On the right flank of a planter, just above the seam, there is a dark strip that people stroke. A copper touch foil, 14 x 4.6 mm, sticks to its back and needs a flat place centred near y 1.5.

Origin on the table, x to the right, y to the rear, z up. The strip fills an opening from y −9.1 to 35.1 and from z 38 to 43.4 at the outside, whose ends lean in 1° upward. It must lie flush with the body's skin: x 49.9 at y −9, 50 at y 0 and 45.5 at y 35.

The lower shell's lip runs through behind the skin, from 1.25 to 2.35 mm deep and up to z 41.5. The upper shell comes down over everything last. Finger pressure only, indoors. 60,000 are needed each year, and hand assembly should be quick.

The lip that crosses the opening can do the holding. The strip is a bar 3.8 mm deep with a groove from below, so it drops astride the lip, and the upper shell then traps it from above. No screw or glue is needed.

The groove leaves a leg of about 1.1 mm on each side of the lip, but about 1.7 mm on the inside at the foil's land, and ends at z 41.6, which gives 0.1 mm over the lip's top. Above it the bar is solid for 1.7 mm.

It is moulded in ABS, with the outer face following the skin. The back follows the same curve except for a flat land 19 mm long at the front end, where the bar is up to 4.4 mm deep, because foil stuck to a curved face would lift. The ends lean by 1°, so the shell slides down past them.

The part in CadQuery (millimetres):

```python
"""Right strip."""

import math
import cadquery as cq

SEAM = 39
UPPER = ((SEAM, 50, -51, 63, 0, 2.9, 2.6), (58, 49.6, -50.6, 62.6, 0, 2.9, 2.6), (76, 48.6, -47.1, 61.2, 1, 2.9, 2.6),
         (84, 44.7, -40.1, 59, 3, 2.7, 2.5), (90, 38.4, -34.9, 52, 5, 2.4, 2.3), (92, 33.3, -27.5, 40, 6, 2.1, 2.1))
WALL, DRAFT, RIB_DRAFT = 2.5, 1, 0.5
LIP_H = 2.5
LIP_OUT = 1.25
LIP_PLAY = 0.1
STRIP_Y = (-9, 35)
STRIP_Z = (SEAM - 1, SEAM + 4.3)
STRIP_DEEP, STRIP_LAND_X, STRIP_LAND_L = 3.8, 45.6, 19


def tan(degrees):
    return math.tan(math.radians(degrees))


def row_at(rows, t):
    """The outline's sizes at t, from 0 at the seam to 1 at the top or base."""
    while len(rows) > 1:
        rows = [[a + (b - a) * t for a, b in zip(p, q)] for p, q in zip(rows, rows[1:])]
    return rows[0]


def skin_point(rows, t, angle):
    z, half, front, back, widest, full_front, full_back = row_at(rows, t)
    across, along = math.sin(angle), math.cos(angle)
    length, full = (back - widest, full_back) if along > 0 else (widest - front, full_front)
    reach = (abs(across) ** full + abs(along) ** full) ** (-1 / full)
    return cq.Vector(half * reach * across, widest + length * reach * along, z)


def skin_normal(rows, t, angle):
    around = skin_point(rows, t, angle + 0.001) - skin_point(rows, t, angle - 0.001)
    onward = skin_point(rows, t + 0.001, angle) - skin_point(rows, t - 0.001, angle)
    return onward.cross(around).normalized()


ANGLES = [math.radians(50 + 10 * k) for k in range(36)]


def closed_curve(points, pattern):
    """A smooth closed curve through the points, paced like the pattern."""
    pace = [0]
    for a, b in zip(pattern, pattern[1:] + pattern[:1]):
        pace.append(pace[-1] + (b - a).Length)
    edge = cq.Edge.makeSpline(points, periodic=True, parameters=[p / pace[-1] for p in pace])
    return cq.Wire.assembleEdges([edge])


def seam_section(z, depth):
    """The seam's outline, depth under the skin, moved to height z."""
    pattern = [skin_point(UPPER, 0, angle) for angle in ANGLES]
    points = []
    for angle, point in zip(ANGLES, pattern):
        normal = skin_normal(UPPER, 0, angle)
        outward = cq.Vector(normal.x, normal.y, 0)
        inner = point - outward * (depth / outward.Length ** 2)
        points.append(cq.Vector(inner.x, inner.y, z))
    return closed_curve(points, pattern)


def band(z0, z1, depth, lean=DRAFT):
    """The seam's outline, depth under the skin at z0, leaning inward up to z1."""
    sections = [seam_section(z, depth + (z - z0) * tan(lean)) for z in (z0, z1)]
    return cq.Workplane(obj=cq.Solid.makeLoft(sections, True))


def strip_prism():
    """The side strip's outline, from the middle of the body out through its right side."""
    (y0, y1), (z0, z1) = STRIP_Y, STRIP_Z
    lean = (z1 - z0) * tan(DRAFT)
    return (
        cq.Workplane("YZ")
        .polyline([(y0, z0), (y1, z0), (y1 - lean, z1), (y0 + lean, z1)])
        .close()
        .extrude(90)
        .edges("|X and >Z")
        .fillet(0.6)
    )


def strip_bar():
    """The right side strip without its groove."""
    z0, z1 = STRIP_Z
    # with a flat land for the touch foil
    land = (
        cq.Workplane("XY", origin=(STRIP_LAND_X, STRIP_Y[0] - 1, z0))
        .rect(4, STRIP_LAND_L + 1, centered=False)
        .extrude(z1 - z0 + 0.5, taper=DRAFT)
    )
    hollow = band(z0 - 1, z1 + 1, STRIP_DEEP, -DRAFT).cut(land)
    return strip_prism().intersect(band(z0 - 1, z1 + 1, -2 * tan(DRAFT))).cut(hollow)


def strip_groove():
    """The groove by which a side strip straddles the lower shell's lip."""
    z0, top = STRIP_Z[0], SEAM + LIP_H + LIP_PLAY
    return band(z0 - 0.5, top, LIP_OUT - LIP_PLAY - 0.03).cut(
        band(z0 - 1, top + 1, WALL + LIP_PLAY + 0.05, -RIB_DRAFT)
    )


result = strip_bar().cut(strip_groove())
```
